A moulded cap closes the back of a robot's elbow housing, which must keep out dust and splashes. This part seals the joint.

- The housing's milled face and the cap's rim share one outline, 129 × 150 mm with 54 mm corner radii.
- Four M3 screws pass at ±51.6 mm across the width and ±44.7 mm along the height, measured from the centre.
- Round each screw the cap has a foot, 6.3 mm across, that stands on the housing and holds the rim 1.35 mm off it.
- Screw slots in the cap are open to the outside, so water can reach every screw.
- The cap is thin plastic and must not be bowed by the seal.
- Technicians take the cap off for service.
- 300 a year.

The seam is fixed at 1.35 mm by the cap's feet, so the seal only has to be thicker than that and soft. Closed-cell foam 2 mm thick is squeezed by a third, which closes the joint without bending the plastic. A solid rubber ring of that thickness would push much harder.

The band is 3.4 mm wide and starts 0.3 mm inside the outline, so it does not show. Water can get to the screws, so the seal has to pass on their dry side. At each foot the band swings inward round it, 2.5 mm wide, and is cut away toward the outside.

A flat shape like this comes off a steel-rule die in one stroke, and the die is cheap enough for a few hundred a year.

CAD program (CadQuery, mm):

```python
"""Cap gasket."""

import math
import cadquery as cq

CAP_ROWS = [(0, 64.5, 75, 54), (12, 63.8, 74, 53.5), (22, 62, 70, 52.5), (29, 58, 64, 50.5), (34, 51.5, 55.5, 47), (37.3, 43, 44, 42)]  # height, half width, half height, corner
GASKET = 2

HEAD = {3: 5.5, 4: 7, 5: 8.5, 6: 10, 10: 16}
CAP_SCREWS = [(sx * 51.6, sy * 44.7, math.degrees(math.atan2(sy, sx * 1.7))) for sx in (1, -1) for sy in (1, -1)]
FOOT_RIM = 0.5
BOSS_RIM = 2.6


def cap_outline(inset=0):
    _, a, b, r = CAP_ROWS[0]
    return cq.Workplane("XY").rect(2 * (a - inset), 2 * (b - inset)).extrude(GASKET).edges("|Z").fillet(r - inset)


def slotted(x, y, width, travel):
    return cq.Workplane("XY").center(x, y).slot2D(travel + width, width).extrude(GASKET)


m = 3

part = cap_outline(0.3).cut(cap_outline(3.7))

for x, y, way in CAP_SCREWS:
    boss = slotted(10, 0, HEAD[m] + 2 * (BOSS_RIM + 0.5), 20)
    part = part.union(boss.rotate((0, 0, 0), (0, 0, 1), way).translate((x, y, 0)))

for x, y, way in CAP_SCREWS:
    foot = slotted(10, 0, HEAD[m] + 2 * (FOOT_RIM + 0.1), 20)
    part = part.cut(foot.rotate((0, 0, 0), (0, 0, 1), way).translate((x, y, 0)))

result = part.intersect(cap_outline(0.3))
```
